Please design the piece that hangs the robot's forearm on its elbow servo. Distances are from the elbow's axis.

- The servo has a round horn at each end, 24 mm across, with outer faces 55 mm apart. Each has four M3 threads on a 16 mm circle. One horn drives; the other idles and floats endwise by 0.8 mm.
- Round the servo lies a barrel of 26.5 mm radius. The forearm folds by 110 degrees.
- The forearm's block has its top 39 mm below the axis, with M3 threads 12 mm either side of the middle along the axis, and a 14 mm cable bush through its centre.
- A cover is screwed on from below with M3 screws, 21 mm either side of the middle. Outside, it measures 42 x 76 mm.

The servo gives up to 3.5 N m, and with the arm turned, 3.1 N m act sideways. 200 a year.

Held at one end only, the servo's own bearing would take the whole forearm sideways. A fork on both horns shares that load, and the idler's float absorbs the error of a bent part, so sheet metal is accurate enough.

It is a U of 3 mm aluminium, 30 mm wide and 55 mm inside. The legs end in a near half circle round the horns. The web's inner face lies 36 mm below the axis, 9.5 mm clear of the barrel at every angle.

Sideways, 3.1 N m become 3,100 / 58 = 53 N up one leg and down the other. At the block's screws, 17 mm in, that is 900 N mm on 26.6 x 3² / 6 = 40 mm³: 23 MPa, against a yield of 160.

The drive asks for more. The idler takes no torque, so all 3.5 N m go down one leg and twist the web beside the block. Across a cover thread that is 3,500 / (27 x 3² / 3) = 43 MPa in shear, against 160 / √3 = 92.

The web has 3.4 mm holes for the block and M3 threads for the cover, six turns deep. A 14.4 mm hole in the middle clears the cable bush, which the block centres. The second leg is bent with a gooseneck punch that clears the first. The cover's threads lie only 2 mm from the bends, which would pull them oval, so they are drilled and tapped after bending.

The model, in CadQuery:

```python
"""Elbow fork."""

import cadquery as cq

CLEAR = {2: 2.4, 2.5: 2.9, 3: 3.4, 4: 4.5, 5: 5.5, 6: 6.6, 10: 11}
LARGE = dict(l=65, w=30, h=48, end=15, rows=(20, 42), pitch=24, screw=3, horn=24, circle=16, horn_screw=3)
HORN_TOP = 3.5
FORK_W = 30
FORK_T = 3
FORK_GAP = LARGE["h"] / 2 + HORN_TOP
ELBOW_WEB = -36
ELBOW_COVER_HOLES = (-21, 21)
BLOCK_HOLES = (-12, 12)
ELBOW_WAY_D = 14


def bent_block(width, bottom, radius):
    """A block up to the top of the fork, with its two lower edges along x rounded."""
    return (
        cq.Workplane("XY", origin=(0, 0, bottom))
        .box(FORK_W, width, FORK_W / 2 - bottom, centered=(True, True, False))
        .edges("|X and <Z")
        .fillet(radius)
    )


ELBOW_FORK_Z = ELBOW_WEB - FORK_T

out = FORK_GAP + FORK_T
web = cq.Workplane("XY", origin=(0, 0, ELBOW_WEB))
horn = cq.Workplane("XZ", origin=(0, -out, 0))

fork = (
    bent_block(2 * out, ELBOW_FORK_Z, 2 * FORK_T)
    .cut(bent_block(2 * FORK_GAP, ELBOW_WEB, FORK_T))
    .edges("|Y and >Z")
    .fillet(FORK_W / 2 - 1)
)
fork = fork.copyWorkplane(horn).polarArray(LARGE["circle"] / 2, 45, 360, 4).hole(CLEAR[3], 2 * out)
fork = fork.copyWorkplane(web).pushPoints([(0, y) for y in BLOCK_HOLES]).hole(CLEAR[3], FORK_T)
fork = fork.copyWorkplane(web).pushPoints([(0, y) for y in ELBOW_COVER_HOLES]).hole(3, FORK_T)
fork = fork.copyWorkplane(web).pushPoints([(0, 0)]).hole(ELBOW_WAY_D + 0.4, FORK_T)  # clear of the cable bush, which the link block centres

result = fork
```
